At the tail of a small wooden car, two upright plywood plates must stand 10 mm apart and be tied together. The part between them takes one screw from each side, on a common axis: 2 mm thread for plastics, 7 mm long, of which 3 mm is used up in the plate. The nearest edge of the plates passes 4.4 mm from that axis. It sees only the squeeze of a child's hand and the pull of the screws, but pupils may take the screws out and put them back. 20,000 are needed a year.

A plain sleeve answers this: its length sets the gap and its bore takes both screws. I mould it in nylon, which is tough enough for a screw to cut a thread and be driven again.

It is 10 mm long. Each screw reaches 4 mm in, so their ends stay 2 mm apart. The pilot bore is 1.6 mm for the 2 mm thread.

The outside is 6 mm at the wide end, which leaves a 2.2 mm wall around the bore and stays 1.4 mm inside the plates' edge. One degree of draft toward the other end lets it leave the mould. Both ends of the bore have a 0.3 mm lead-in, so the screws find their way and the sleeve fits either way round.

CAD program (FreeCAD, mm):

```python
"""Spacer."""

import math

import FreeCAD as App
import Part
from FreeCAD import Vector

KEEL_GAP = 10
LEAD_IN = 0.3  # at both ends of the bore
DRAFT = 1  # of the mouldings
SPACER_D = 6
SPACER_PILOT = 1.6


def lean(height):
    """What a moulded wall of this height gives way by its draft."""
    return height * math.tan(math.radians(DRAFT))


def bore_section(d, start, end, both=False):
    """Half section of a bore along z, to be revolved, with a lead-in at its start or at both ends."""
    mouth = [(d / 2, end - LEAD_IN), (d / 2 + LEAD_IN, end)] if both else [(d / 2, end)]
    points = [(0, start), (d / 2 + LEAD_IN, start), (d / 2, start + LEAD_IN), *mouth, (0, end), (0, start)]
    return Part.Face(Part.makePolygon([Vector(x, 0, z) for x, z in points]))


d = SPACER_D
length = KEEL_GAP
bore = SPACER_PILOT

part = Part.makeCone(d / 2, d / 2 - lean(length), length)
part = part.cut(bore_section(bore, 0, length, both=True).revolve(Vector(0, 0, 0), Vector(0, 0, 1), 360))

result = part
Part.show(result)
```
